- Purpose: lead three wires out through a servo's end wall and keep any pull off the solder joints. The wall's outer face is x = 0, outward positive; heights are from the wires' centreline.
- The wires are PVC insulated, 1.15 mm each, side by side and touching.
- The wall is about 1 mm thick. Its notch is 4.4 mm wide and open below, with its top at +1.05. A fitted cover closes it from below up to -0.9.
- Behind the wall there is room 4.4 mm wide, 1 mm long and from -1.6 to +1.65.
- Pull: 20 N along the wires. They are also bent sideways whenever the servo is fitted.
- Damp air, no splashing.
- Quantity: 30,000 a year.

The pull has to pass from the wires into the wall, so the piece is moulded straight onto the lead in TPU, which bonds to PVC. The bond covers about 8.2 x 8.7 = 71 mm², and 20 N puts 0.28 MPa on it.

A 4.4 x 2.1 mm neck fills the notch. The closed opening is 1.95 mm high, so the neck is squeezed by 0.15 mm and sits firmly. Behind the wall a flange 3.1 mm high and 0.8 mm thick overlaps the wall above and the cover below. Its two shear faces total 7 mm², which gives about 2.8 MPa at 20 N.

Outside, a 6 x 2.8 mm collar covers the closed opening. The sleeve then tapers from 5.2 x 2.4 to 4.5 x 2.1 mm at 6.8 mm from the wall, so the wires bend gradually and not at the wall's edge.

CAD program (build123d, mm):

```python
"""Grommet. Along X from the case's end wall. It is moulded onto the lead and bonds to the cores, so a pull goes through its flange into the case."""

from build123d import *

CORE_D = 1.15
SLEEVE_ROOT, SLEEVE_BASE, SLEEVE_TIP, SLEEVE_COLLAR, SLEEVE_LONG = (6, 2.8), (5.2, 2.4), (4.5, 2.1), 0.8, 6.8
NECK = (4.4, 2.1)
NECK_LONG = 1.1
FLANGE = 3.1
FLANGE_THICK = 0.8


def lead_outline():
    """The three cores side by side."""
    with BuildSketch() as plan:
        SlotCenterToCenter(2 * CORE_D, CORE_D)
    return plan.sketch


with BuildPart() as grommet:
    with BuildSketch(Plane.YZ):
        RectangleRounded(*SLEEVE_ROOT, 0.5)
    extrude(amount=SLEEVE_COLLAR)
    for x, size in ((SLEEVE_COLLAR, SLEEVE_BASE), (SLEEVE_LONG, SLEEVE_TIP)):
        with BuildSketch(Plane.YZ.offset(x)):
            RectangleRounded(*size, 0.5)
    loft()
    # Neck in the wall's notch, and the flange behind the wall and the cover's tongue
    with BuildSketch(Plane.YZ):
        Rectangle(*NECK)
    extrude(amount=-NECK_LONG)
    with BuildSketch(Plane.YZ.offset(-NECK_LONG)):
        Rectangle(NECK[0], FLANGE)
    extrude(amount=-FLANGE_THICK)
    extrude(Plane.YZ * lead_outline(), SLEEVE_LONG, both=True, mode=Mode.SUBTRACT)

result = grommet.part
```
